Cables leave a robot joint through the end of an aluminium tube, 20 mm outside and 17 mm inside, and bend there over its edge toward a clip. The tube turns by up to 270° either way against the clip, and the bundle of fine-stranded wires, up to 4.5 mm thick, must not chafe over years of such turns. The tube's end stands inside a 22 mm hole in a fixed circuit board, which nothing may touch; 600 joints a year need this protection. At assembly the tube is pushed through a bearing of 20 mm bore, this end first and with the protection already on it.

A bare tube end would work like a blunt knife on wires that twist with every move. I line it with acetal, which slides well against cable jackets, and turn the ring from bar, because so simple a ring needs no mould at 600 a year.

The mouth is rounded with a 2 mm radius, so that the wires bend over a curve, and the bore behind it is 15 mm, ample for a 4.5 mm bundle. The sleeve reaches 4 mm into the tube. At 17.08 mm it is 0.08 mm larger than the tube's bore, and the press fit holds it without glue. Its bore ends inside the tube in a step of 1 mm, and on a square edge there the twisting wires would rub. So I round that edge with a radius of 0.5 mm; the end face is 0.74 mm wide there, and 0.24 mm of it stays flat.

A lip, 2 mm high, rests on the tube's end and covers the metal edge. Its 19.8 mm diameter stays just inside the tube's outside, so that it passes through the 20 mm bearing, and leaves 1.1 mm all round to the board.

The part in CadQuery (millimetres):

```python
"""Large tube bush."""

import math
import cadquery as cq

PRESS = 0.02


def polar(r, angle):
    return (r * math.cos(math.radians(angle)), r * math.sin(math.radians(angle)))


BUSH_L, BUSH_LIP, BUSH_WALL, BUSH_EDGE = 4, 2, 1, 0.5
LARGE = dict(tube=(20, 17))  # outside and inside diameter of the centre tube


def bush_profiles(m):
    """Outside from the tip up, and inside from the mouth down; its lip lies on the tube's end, z = 0."""
    tube = m["tube"]
    r, lip, bore = (tube[1] + 4 * PRESS) / 2, tube[0] / 2 - 0.1, tube[1] / 2 - BUSH_WALL
    mouth = [(bore + BUSH_LIP + x, z) for x, z in (polar(BUSH_LIP, a) for a in (90, 135, 180))]
    return [(r - 0.3, -BUSH_L), (r, 0.3 - BUSH_L), (r, 0), (lip, 0), (lip, BUSH_LIP)], [*mouth, (bore, -BUSH_L)]


outside, inside = bush_profiles(LARGE)
part = (
    cq.Workplane("XZ")
    .polyline([*inside[2:], *outside, inside[0]])
    .threePointArc(inside[1], inside[2])
    .close()
    .revolve(360, (0, 0), (0, 1))
)
# The bore's end inside the tube is rounded too, for the wires twist against it
part = part.faces("<Z").edges(cq.selectors.RadiusNthSelector(0)).fillet(BUSH_EDGE)

result = part
```
